The last but one gear of a robot vacuum's wheel drive turns at up to 226 rpm on a fixed 3 mm steel pin, in grease, between a thrust face at height 0 and another at 17.2 mm. It is driven by a nylon pinion 16 mm away (module 0.8, 11 teeth, shift +0.3, from 11.55 to 17.85) and drives a nylon wheel 18 mm away (module 1, 25 teeth, shift −0.3, from 0.35 to 10.85), whose teeth lean 0.6° and are thickest at the bottom and whose 9.8 mm hub rises to 16.25. The lower part stands in a well of 7.3 mm radius, another gear sweeps over it at 17.85, and a jammed wheel puts 90 N on the lower teeth; yearly need, 500,000.

Both neighbours are nylon, so I mould this gear in acetal. The centres give 29 teeth at module 0.8 and 11 at module 1. The 29-tooth wheel then passes the neighbour's hub with 18 − 12.16 − 4.9 = 0.9 mm to spare.

The pinion takes the 90 N, so it runs the full 11.5 mm down the well, overlapping its mate at both ends. A pinion that long needs draft to leave the mould. I lean its teeth 0.6° the opposite way to the mate's, thick at the top, so the two still touch over the whole width. A shift of +0.3 and 0.4 mm root radii strengthen the teeth.

The wheel is 5.4 mm wide, cored from above to a 1.8 mm web with a 1.6 mm rim under the tooth roots. A 3.1 mm bore runs right through, and the gear floats 0.15 mm at each end.

The model, in CadQuery:

```python
"""Third gear. z runs up the pin, and z = 0 lies 8.25 above the lower thrust face, the brief's height 0."""

import math
import cadquery as cq


def polar(radius, angle):
    return (radius * math.cos(math.radians(angle)), radius * math.sin(math.radians(angle)))


def lean(height, angle):
    return height * math.tan(math.radians(angle))


FINE_DRAFT = 0.6  # the pinion's wide teeth
LEAD_IN = 0.3
ROOT_FILLET = 0.5
MESHES = [(0.5, 10, 38), (0.6, 14, 40), (0.8, 11, 29), (1, 11, 25)]
SHIFT, BACKLASH, PRESSURE_ANGLE = 0.3, 0.22, 20  # shift and backlash in modules
PINION_FILLET, WHEEL_FILLET = 0.4, 0.55  # radii of the tooth roots, in modules
GEAR_3_Z = (8.8, 3.4, -8.1)  # back of the wheel, shoulder, end of the pinion
GEAR_WEB, GEAR_RIM = 1.8, 1.6
LONG_PIN_D = 3
GEAR_PLAY = 0.1


def section(corners):
    """A half section of (radius, z) corners, revolved about the z axis."""
    return cq.Workplane("XZ").polyline(corners).close().revolve(360, (0, 0, 0), (0, 1, 0))


def bore(diameter, mouth, floor):
    """A hole with a lead-in at its mouth."""
    way, top = math.copysign(1, floor - mouth), diameter / 2
    return section([(0, mouth), (top + LEAD_IN, mouth), (top, mouth + way * LEAD_IN), (top, floor), (0, floor)])


def tip_radius(module, teeth, shift):
    return module * (teeth / 2 + 1 + shift)


def root_radius(module, teeth, shift):
    return module * (teeth / 2 - 1.25 + shift)


def toothed(module, teeth, shift, z, grow=0.0):
    """An involute spur outline with round roots and a tooth on +x; grow lays that much on all round."""
    alpha, pitch = math.radians(PRESSURE_ANGLE), module * teeth / 2
    base, tip, root = pitch * math.cos(alpha), tip_radius(module, teeth, shift) + grow, root_radius(module, teeth, shift) + grow

    def half(radius):
        roll = math.acos(min(base / radius, 1))
        thickness = module * (math.pi / 2 + 2 * shift * math.tan(alpha) - BACKLASH / 2)
        return math.degrees(thickness / (2 * pitch) + grow / base + math.tan(alpha) - alpha - math.tan(roll) + roll)

    blend = module * (PINION_FILLET if shift > 0 else WHEEL_FILLET)
    neck = math.sqrt(root * (root + 2 * blend))  # where the root's fillet meets the flank
    foot = max(base, neck)
    toe = half(foot) + math.degrees(math.atan(blend / neck))
    middle = (foot + tip) / 2
    outline = cq.Workplane("XY", origin=(0, 0, z)).moveTo(*polar(root, -toe))
    for k in range(teeth):
        turn = 360 * k / teeth
        outline = outline.radiusArc(polar(neck, turn - half(foot)), blend)
        if foot > neck:
            outline = outline.lineTo(*polar(foot, turn - half(foot)))
        outline = (
            outline.threePointArc(polar(middle, turn - half(middle)), polar(tip, turn - half(tip)))
            .threePointArc(polar(tip, turn), polar(tip, turn + half(tip)))
            .threePointArc(polar(middle, turn + half(middle)), polar(foot, turn + half(foot)))
        )
        if foot > neck:
            outline = outline.lineTo(*polar(neck, turn + half(foot)))
        outline = outline.radiusArc(polar(root, turn + toe), blend).threePointArc(
            polar(root, turn + 180 / teeth), polar(root, turn + 360 / teeth - toe)
        )
    return outline.close()


def drafted_teeth(module, teeth, shift, thick, thin):
    """Wide teeth, true to size halfway between their thick and thin ends. Pinion and wheel lean opposite ways, and so bear on their whole width."""
    grow = lean(abs(thick - thin) / 2, FINE_DRAFT)
    wires = [toothed(module, teeth, shift, z, way * grow).val() for z, way in ((thick, 1), (thin, -1))]
    return cq.Workplane(obj=cq.Solid.makeLoft(wires, True))


stage = 2

(module, _, teeth), (next_module, next_teeth, _) = MESHES[stage], MESHES[stage + 1]
back, shoulder, end = GEAR_3_Z
way = math.copysign(1, shoulder - back)
rim, hub = root_radius(module, teeth, -SHIFT) - GEAR_RIM, root_radius(next_module, next_teeth, SHIFT) - 0.4
web = shoulder - way * GEAR_WEB

gear = toothed(module, teeth, -SHIFT, back).extrude(shoulder - back)
gear = gear.union(drafted_teeth(next_module, next_teeth, SHIFT, shoulder, end))
recess = section([(hub - 0.1, back), (rim, back), (rim - 0.1, web), (hub, web)])
gear = gear.cut(recess.faces("<Z").edges().fillet(ROOT_FILLET))
gear = gear.cut(bore(LONG_PIN_D + GEAR_PLAY, end, back))

result = gear
```
